A disinfection robot's battery slides in level from the rear and must cross an open pan in the chassis on its way. This part carries and guides it.

Datum: top of the chassis decks z = 0, wheel axle y = 0, rear positive.
- Pack: 112 mm wide, 272 long, 132 high, 7 kg; at rest from y = -76 to 196.
- The decks end at a pan between y = -92 and 92; their edges are rounded, so flat support starts at ±98. Motor leads move in the pan and must not be touched.
- The rear wall with its hatch is at y = 269. The hatch is 140 wide at deck level.
- Uprights leave 160 mm between them.
- A webbing sling runs round the pack from z = 22 to 48 and must not catch.
- The pack must slide by hand and not wander sideways.
- Indoor use; 300 a year.

The pack needs a floor over a 196 mm gap and something to steer it. One channel does both: 1.52 mm DC01, laser cut, with two bends, spot welded to the decks and coated with the frame.

It runs from y = -120 to 232. That gives 22 mm of bearing on the front deck and brings the rear end close to the hatch, so the pack finds its guide early. Inside it is 115 mm wide, 1.5 mm of play each side of the pack.

The walls are 18 mm high, which keeps their edges about 4 mm below the sling. They also stiffen the bridge. The pack's 69 N over 272 mm gives about 1.2 N m across the gap, and with the channel's section modulus of 284 mm³ at the walls' upper edges that is only 4 MPa. Between its ends the floor has no holes or steps for the pack to catch on. Its rear edge stands 1.5 mm above the deck, so the pack's front is lifted onto it there.

CAD program (CadQuery, mm):

```python
"""Battery tray. Level runway that bridges the pan and leads the pack to the hatch; z = 0 is the top of the decks."""

import cadquery as cq

T_BRACKET = 1.52
BATTERY = (112, 272, 132)
BATTERY_PLAY = 1.5
RUNWAY_YS = (-120, 232)
RUNWAY_WALL = 18

half = BATTERY[0] / 2 + BATTERY_PLAY + T_BRACKET
length = RUNWAY_YS[1] - RUNWAY_YS[0]

channel = (
    cq.Workplane("XY", origin=(0, RUNWAY_YS[0], T_BRACKET))
    .box(2 * (half - T_BRACKET), length, RUNWAY_WALL, centered=(True, False, False))
    .edges("|Y and <Z")
    .fillet(T_BRACKET)
)
tray = (
    cq.Workplane("XY", origin=(0, RUNWAY_YS[0], 0))
    .box(2 * half, length, RUNWAY_WALL, centered=(True, False, False))
    .edges("|Y and <Z")
    .fillet(2 * T_BRACKET)
    .cut(channel)
)

result = tray
```
